- Closes a well on top of an indexing head's body, carries the pinion inside it, and leads oil to the spindle below.
- Depths run down from the flat, 30 mm wide face round the well.
- Well: 16 mm diameter to 15 mm. On the same axis an 8 mm hole goes on to 20 mm, then a 3 mm oil passage to the spindle's journal.
- Pinion: 10 mm high with an 8 mm bore, standing on the well's floor and free to turn.
- Two racks push the pinion the same way, with up to 720 N each if the mechanism sticks.
- Oil nipple on top: M6, 5.5 mm of thread, used once a shift. Most of the oil must reach the journal and not stay in the well.
- It has to come out for service from above, where nothing can be gripped from below.
- Chips and coolant fall on it. 1,500 needed yearly.

One turned piece does three jobs here: lid, axle and oil pipe. Free-cutting steel is strong enough. Held at both ends, the axle sees at most 1,440 N × 10.3 mm / 4 = 3.7 N·m, or 89 MPa in its 7.95 mm section with a 5 mm bore.

The axle reaches 19 mm down, through the pinion and 4 mm into the hole under the well. That supports its lower end and carries the oil past the well; what leaks round it wets the pinion.

A 16.03 mm spigot presses into the well and centres the axle. It is 4.7 mm long, so it stops 0.3 mm above the pinion and keeps it down without clamping it. The 29 mm flange, 3 mm thick, sits on the face and covers the joint against chips.

The M6 thread at the top is 7 mm deep. With the nipple out, it takes a puller that draws the cap.

CAD program (FreeCAD, mm):

```python
"""Cap."""

import FreeCAD as App
import Part
from FreeCAD import Vector

SLIP = 0.05
TIGHT = 0.03
WELL_D = 16
AXLE_D = 8
NIPPLE_DEPTH = 7
CAP_D = 29
CAP_T = 3
CAP_SPIGOT, AXLE_L = 4.7, 19  # the hollow axle leads the oil past the well; the nipple's thread takes a puller


def half_section(*corners):
    """The half section of a round piece from its corners (diameter, z) or (diameter, z, chamfer)."""
    vertices = [Vector(corner[0] / 2, 0, corner[1]) for corner in corners]
    points = []
    for i, corner in enumerate(corners):
        vertex = vertices[i]
        if corner[2:]:
            for neighbour in (vertices[i - 1], vertices[(i + 1) % len(vertices)]):
                points.append(vertex + (neighbour - vertex).normalize() * corner[2])
        else:
            points.append(vertex)
    return Part.Face(Part.makePolygon(points + points[:1]))


axle, spigot = AXLE_D - SLIP, WELL_D + TIGHT
cap = half_section((5, -AXLE_L), (axle, -AXLE_L, 0.4), (axle, -CAP_SPIGOT), (spigot, -CAP_SPIGOT, 0.4), (spigot, 0),
                   (CAP_D, 0), (CAP_D, CAP_T, 0.6), (6, CAP_T), (6, CAP_T - NIPPLE_DEPTH), (5, CAP_T - NIPPLE_DEPTH)
                   ).revolve(Vector(0, 0, 0), Vector(0, 0, 1), 360)

result = cap
Part.show(result)
```
